A robot's wrist body swings in a fork. A reducer carries it on one side; this part carries the other, and a motor's leads pass through it. Distances are from the wrist centre along the swing axis.

- Wrist body: face at 30.5 mm, with a 28 mm bore and four M3 threads on a 35 mm circle.
- Bearing 45 × 58 × 7 mm, normal clearance, from 34 to 41 mm. Its inner ring is pressed on this part, which may touch that ring alone.
- Fork cheek: from 32 to 46 mm, with a 53 mm hole up to 33.5 mm and the bearing's seat beyond. Nothing may stand out past the cheek.
- Two leads, 3 and 2.5 mm thick, pass through in a 23 mm rubber grommet.
- Load: the forearm's 43 N m peak roll torque over the 72 mm between the supports, about 600 N radially.
- Dry room; the joint warms in use.
- 500 a year.

The bearing has normal clearance and the joint warms, so the journal is steel like the bearing's ring: both grow alike and the press fit stays as made. C45 is turned from bar, drilled and blackened.

Three steps do the work. A 27.96 mm spigot, 4 mm long, centres the pivot in the wrist body. A 48 mm collar from 30.5 to 34 mm passes the cheek's 53 mm hole and stops the inner ring without reaching the outer one. The journal is 45.015 mm across and ends flush with the bearing at 41 mm.

The 23 mm bore takes the grommet. Four M3 screws pass through the journal and the collar, and their 3 mm heads end at 44 mm, inside the cheek. The 600 N acts 7 mm from the clamped face, which is 4.2 N m, or about 120 N in a screw on the 35 mm circle.

The model, in CadQuery:

```python
"""Wrist pivot."""

import cadquery as cq

LEAD_IN = 0.5
PILOT_PLAY = 0.04
CLEARANCE = {3: 3.4, 4: 4.5, 5: 5.5, 6: 6.6, 10: 11}
WRIST_HALF = 30.5
PIVOT_SPIGOT = 28
PIVOT_BORE = 23
PIVOT_PCD = 35
PIVOT_COLLAR = 34

BEARING_5 = (45, 58, 7)
JOURNAL_GRIP = 0.015

PIVOT_END = PIVOT_COLLAR + BEARING_5[2]

spigot = (
    cq.Workplane("XY", origin=(0, 0, WRIST_HALF - 4))
    .circle((PIVOT_SPIGOT - PILOT_PLAY) / 2)
    .extrude(4)
    .faces("<Z").edges().chamfer(LEAD_IN)
)
collar = (
    cq.Workplane("XY", origin=(0, 0, WRIST_HALF))
    .circle((BEARING_5[0] + 3) / 2)
    .extrude(PIVOT_COLLAR - WRIST_HALF)
    .faces("<Z or >Z").edges().chamfer(LEAD_IN)
)
journal = (
    cq.Workplane("XY", origin=(0, 0, PIVOT_COLLAR))
    .circle((BEARING_5[0] + JOURNAL_GRIP) / 2)
    .extrude(BEARING_5[2])
    .faces(">Z").edges().chamfer(LEAD_IN)
)

result = (
    collar.union(spigot).union(journal)
    .faces(">Z").workplane(origin=(0, 0, 0))
    .hole(PIVOT_BORE)
    .edges(cq.selectors.RadiusNthSelector(0)).chamfer(LEAD_IN)
    .faces(">Z").workplane(origin=(0, 0, 0))
    .polarArray(PIVOT_PCD / 2, 0, 360, 4)
    .hole(CLEARANCE[3])
)
```
